- Two frame rails run through the top of a wheel fork. This part bears them up against the fork's top and ties the fork's two side plates together.
- Datum: the rails' underside, midway between the plates and along the fork.
- Rails: 38 mm square, 76 mm apart inside, with the fork's top directly on them.
- M8 bolts come down through fork and rails at 57 mm to each side, and at 64 and 112 mm fore and aft.
- Fork plates: 176 mm apart before coating. Each has two upright slots for M6 screws, 26 mm down and 88 mm fore and aft, with 2 mm of travel.
- One plate has an 18 mm cable grommet in the middle, 26 mm down; it may be on either side.
- A controller starts 55 mm down.
- Load: up to 2 kN at a bolt, beyond its preload.
- Outdoors, muddy. 400 a year.

The bolts pull from above and nobody can hold a nut inside the fork, so the part has to bring its own threads. I bend it from 4 mm S355 and press M8 self-clinching nuts in from below, where the bolts' pull seats them. Eight 10.5 mm holes take them.

It is a channel open downward, 175.4 mm wide, which leaves 0.3 mm a side in the fork for paint and play. The flanges reach 40 mm down, 15 mm short of the controller, and hold M6 clinch nuts for the side screws. The fork's slots let the part rise until it bears on the rails; only then are those screws tightened.

A 26 mm notch in both flanges clears the grommet whichever way round the part goes in. At each end a 75 mm tab stands up between the rails with 0.5 mm a side, so they can't close in.

The model, in OpenSCAD:

```openscad
// Rail saddle.

$fn = 96;

PLATE = 4;
TUBE = 38;
RAIL_X = 57;
CROSS_Y = 88;
CLAMP_BOLT_Y = 24;
CLINCH = [8.7, 11, 4];  // M6 self-clinching nut: hole, body, height
CLINCH_M8 = [10.5, 12.7, 5.5];
FORK_HALF = 88;
FORK_TOP = 370;
INSERT_HALF = FORK_HALF - 0.3;
RAIL_Z = FORK_TOP - PLATE - TUBE / 2;
SADDLE_Z = RAIL_Z - TUBE / 2;
SADDLE_L = 300;
SADDLE_FOOT = 288;
SADDLE_TAB = 75;
SIDE_SCREW_Y = 88;
SADDLE_SCREW_Z = 302;
GROMMET_NOTCH = 26;  // the saddle's flanges pass the inner plate's grommet, the way in for an implement's cable
eps = 0.1;

// A block standing on y = 0, its two lower corners rounded.
module trough(half, h, r) {
    hull() {
        for (s = [-1, 1])
            translate([s * (half - r), r]) circle(r);
        translate([-half, r]) square([2 * half, h - r]);
    }
}

// The section of a channel, from its half width outside and the levels of its back and its tips.
module channel(half, back, tips, t) {
    h = abs(tips - back);
    translate([0, back])
        mirror([0, tips < back ? 1 : 0])
            difference() {
                trough(half, h, 2 * t);
                translate([0, t]) trough(half - t, h - t + eps, t);
            }
}

// Bears the two rails against the fork's top, and ties the fork's plates.
module rail_saddle() {
    difference() {
        union() {
            rotate([90, 0, 0])
                linear_extrude(SADDLE_L - 6 * PLATE, center = true)
                    channel(INSERT_HALF, 0, SADDLE_FOOT - SADDLE_Z, PLATE);
            rotate([90, 0, 90])
                linear_extrude(SADDLE_TAB, center = true)
                    channel(SADDLE_L / 2, -PLATE, TUBE - 3, PLATE);
        }

        // grommet notches
        rotate([90, 0, 90])
            linear_extrude(2 * (INSERT_HALF + eps), center = true)
                hull()
                    for (z = [SADDLE_FOOT, SADDLE_SCREW_Z])
                        translate([0, z - SADDLE_Z]) circle(d = GROMMET_NOTCH);

        // top bolts
        for (x = [-RAIL_X, RAIL_X], cross = [-CROSS_Y, CROSS_Y], y = [-CLAMP_BOLT_Y, CLAMP_BOLT_Y])
            translate([x, cross + y, -PLATE - eps])
                cylinder(d = CLINCH_M8[0], h = PLATE + 2 * eps);

        // side screws
        for (s = [-1, 1])
            translate([0, s * SIDE_SCREW_Y, SADDLE_SCREW_Z - SADDLE_Z])
                rotate([0, 90, 0])
                    cylinder(d = CLINCH[0], h = 2 * (INSERT_HALF + eps), center = true);
    }
}

rail_saddle();
```
